A round ornament for the ankle of a toy robot's boot, one on each side of both boots: 400,000 a year.

- It sits on a flat of the ABS boot wall, which is 1.5 mm thick and has a 2.9 mm hole. A circle 20 across round that hole is free.
- Nothing may come through the wall, because a gear case lies behind it.
- The boots' inner sides are 22 apart and slide past each other, each with one of these on it.
- A child can grip it: a 67 N pull must not take it off.
- It is a small part, so it must stay on for the toy's life. No sharp edges.
- Its colour differs from the boot's.

The pull settles how it is held. Solvent cement joins ABS to ABS, so the cap is ABS too, moulded in its own colour and parted at its rim.

It is 13 mm across. The ring that touches the boot has about 126 mm², so 67 N pulls on the joint with only 0.5 N/mm². A low dome, 3.4 high with a rounded shoulder, gives fingers little to hold. Two facing caps still leave 15 mm between the boots.

A 2.8 peg centres it in the hole. The peg is 1.4 long, which ends 0.1 short of the wall's inner face. The cap is solid, so the packing time must be long enough to keep sink off the dome.

CAD program (FreeCAD, mm):

```python
"""Ankle cap."""

import math
import FreeCAD as App
import Part
from FreeCAD import Vector

PEG = 2.8
BOOT_WALL = 1.5
ANKLE_R = 6.5
ANKLE_H = 3.4


def make_ankle_cap():
    top = Vector(0, 0, ANKLE_H)
    shoulder = Vector(ANKLE_R - 2, 0, ANKLE_H - 0.4)
    side = Vector(ANKLE_R - 0.02, 0, 0.9)
    rim = Vector(ANKLE_R, 0, 0)
    centre = Vector(0, 0, 0)

    # the shoulder is rounded in the profile
    r = 3
    a = (shoulder - top).normalize()
    b = (side - shoulder).normalize()
    bend = a.getAngle(b)
    run = r * math.tan(bend / 2)
    sag = r / math.cos(bend / 2) - r
    start = shoulder - a * run
    middle = shoulder + (b - a).normalize() * sag
    end = shoulder + b * run

    profile = Part.Wire([
        Part.LineSegment(top, start).toShape(),
        Part.Arc(start, middle, end).toShape(),
        Part.LineSegment(end, side).toShape(),
        Part.LineSegment(side, rim).toShape(),
        Part.LineSegment(rim, centre).toShape(),
        Part.LineSegment(centre, top).toShape(),
    ])
    cap = Part.Face(profile).revolve(Vector(0, 0, 0), Vector(0, 0, 1), 360)
    peg = Part.makeCylinder(PEG / 2, BOOT_WALL - 0.1, Vector(0, 0, 0), Vector(0, 0, -1))
    return cap.fuse(peg).removeSplitter()


result = make_ankle_cap()
Part.show(result)
```
